A small brushed motor drives a floor robot through a right-angle first stage. This is the gear on the motor's shaft. Distances run along that shaft from the motor's face.

- Shaft: 2.0 mm, knurled to 2.15 mm over the crests, 9 mm long; a boss covers the first 1.6 mm.
- It meshes with a nylon crown wheel of 40 teeth, module 0.5, whose axis crosses the shaft's line at 16.5 mm. The reduction is 4:1.
- The wheel's teeth lie between 5.4 and 6.8 mm. Their tips are 2.15 mm from the shaft's axis and their roots 3.25 mm.
- Free room: 2 to 10.5 mm.
- 7,900 rpm loaded, 10,000 free; 2.6 mN m at stall. Greased.
- It must stay on the shaft without glue.
- 200,000 a year.

A 4:1 stage on a 40-tooth wheel fixes ten teeth. At 10,000 rpm against nylon, acetal is the quiet and slippery partner, and moulding gives the teeth at no cost per tooth. The gate runs all round the bore's end, so the gear shrinks evenly and runs true.

Ten teeth at a 20° pressure angle would be weak at the root, so the profile is shifted outward by 0.3 module. The root circle then has a radius of 2.03 mm, which leaves about 1.07 mm of wall round the bore. The tips are held to a radius of 3.1 mm, 0.15 mm short of the wheel's roots.

The bore is 1.92 mm, with a lead-in: a 0.08 mm press on the shaft's 2.0 mm, and 0.23 mm on the knurl's crests, which bite into the acetal. The gear is 5 mm long: far more than the 1.4 mm of wheel tooth needs, but it gives the press fit its length. Tooth force at stall is only 2.6/2.5 = 1 N.

CAD program (FreeCAD, mm):

```python
"""Motor pinion. Its end toward the motor lies on z = 0, 4 mm from the motor's face."""

import math
import FreeCAD as App
import Part
from FreeCAD import Vector

LEAD_IN = 0.3
KNURL_GRIP = 0.08
MOTOR_PINION, MOTOR_PINION_TIP, MOTOR_PINION_L = (0.5, 10, 0.3), 3.1, 5
BACKLASH = 0.1
PRESSURE_ANGLE = 20
MOTOR_SHAFT_D = 2


def polar(radius, angle):
    return Vector(radius * math.cos(math.radians(angle)), radius * math.sin(math.radians(angle)), 0)


def bore(d, start, end):
    """A hole with a lead-in at its mouth, z = start."""
    mouth = Part.makeCone(d / 2 + LEAD_IN, d / 2, LEAD_IN, Vector(0, 0, start))
    hole = Part.makeCylinder(d / 2, end - start - LEAD_IN, Vector(0, 0, start + LEAD_IN))
    return mouth.fuse(hole)


def spur(gear, tip):
    """The outline of an involute gear with a tooth on +x."""
    module, teeth, shift = gear
    angle = math.radians(PRESSURE_ANGLE)
    base, root = module * teeth / 2 * math.cos(angle), module * (teeth / 2 - 1.25 + shift)
    start = max(base, root)

    def half(r):
        roll = math.acos(min(base / r, 1))
        thick = math.pi / 2 + 2 * shift * math.tan(angle) - BACKLASH / 2 / module
        return math.degrees(thick / teeth + math.tan(angle) - angle - math.tan(roll) + roll)

    edges, radii = [], (start, start + 0.4 * (tip - start), tip)
    for k in range(teeth):
        a, pitch = 360 * k / teeth, 360 / teeth
        rise, fall = [polar(r, a - half(r)) for r in radii], [polar(r, a + half(r)) for r in radii[::-1]]
        edges += [Part.Arc(*rise).toShape(), Part.makeLine(rise[-1], fall[0]), Part.Arc(*fall).toShape()]
        floor = [polar(root, a + half(start) + 0.5), polar(root, a + pitch - half(start) - 0.5)] if start > root else []
        gap = [fall[-1], *floor, polar(start, a + pitch - half(start))]
        edges += [Part.makeLine(p, q) for p, q in zip(gap, gap[1:])]
    return Part.Face(Part.Wire(edges))


def spur_gear(gear, z0, z1, tip):
    return spur(gear, tip).translated(Vector(0, 0, z0)).extrude(Vector(0, 0, z1 - z0))


pinion = spur_gear(MOTOR_PINION, 0, MOTOR_PINION_L, tip=MOTOR_PINION_TIP)
pinion = pinion.cut(bore(MOTOR_SHAFT_D - KNURL_GRIP, 0, MOTOR_PINION_L))

result = pinion
Part.show(result)
```
